**Anchor for a removable fender**
- A sheet-steel fender slides backward onto headed studs on a vehicle's hull. One M6 screw then keeps it from sliding forward again. This part gives that screw its hold on the hull.
- Datum: the rear edge of the hull's side, a 4 mm mild steel plate.
- The screw's axis is square to that plate and lies 20 mm behind the edge.
- The fender's wall lies flat against the plate's outer face and carries a captive M6 nut. The screw is put in from the inboard side.
- Load: 700 N forward along the hull, from a loaded fender in a hard stop. The studs carry the weight.
- Fender and hull are weldments, so the holes may miss each other by a few tenths.
- Mud, water and heat. 120 needed a year.

A flat tab in the plane of the hull's side does the job. The fender's wall then lies flush on both, and the screw pulls straight.

I cut it by laser from 4 mm S235, the hull side's own thickness and steel, and weld it to the rear edge. It needs no fold and no machining. The weld is ground flush on the outer face, because the fender's wall lies across it.

- The root is 28 wide for the weld. The tab narrows to 20 at its end, 10 behind the screw, with corners rounded to 6.
- The hole is 7.0 for an M6, which gives 0.5 all round for the scatter of two weldments.
- The forward load presses the screw toward the root: 700 / (6 × 4) = 29 MPa of bearing pressure, far below yield.

The model, in FreeCAD:

```python
"""Fender lug. The origin is on the screw's axis, in one face of the tab; x points to the rear, and the hull side's rear edge is at x = -20."""

import FreeCAD as App
import Part
from FreeCAD import Vector

CLEAR = {3: 3.4, 4: 4.5, 5: 5.5, 6: 6.6, 8: 9, 10: 11, 12: 13.5, 16: 18}
HULL_T = 4
TAIL_Y = 455
FENDER_LOCK = (475, 222)  # one screw from behind the tail keeps it there

root = TAIL_Y - FENDER_LOCK[0]
points = [Vector(root, -14), Vector(10, -10), Vector(10, 10), Vector(root, 14)]
lug = Part.Face(Part.makePolygon(points + points[:1])).extrude(Vector(0, 0, HULL_T))
corners = [e for e in lug.Edges if e.CenterOfMass.x > 9.99 and abs(e.CenterOfMass.z - HULL_T / 2) < 0.01 and abs(e.CenterOfMass.y) > 9.99]
lug = lug.makeFillet(6, corners)
lug = lug.cut(Part.makeCylinder((CLEAR[6] + 0.4) / 2, HULL_T))

result = lug
Part.show(result)
```
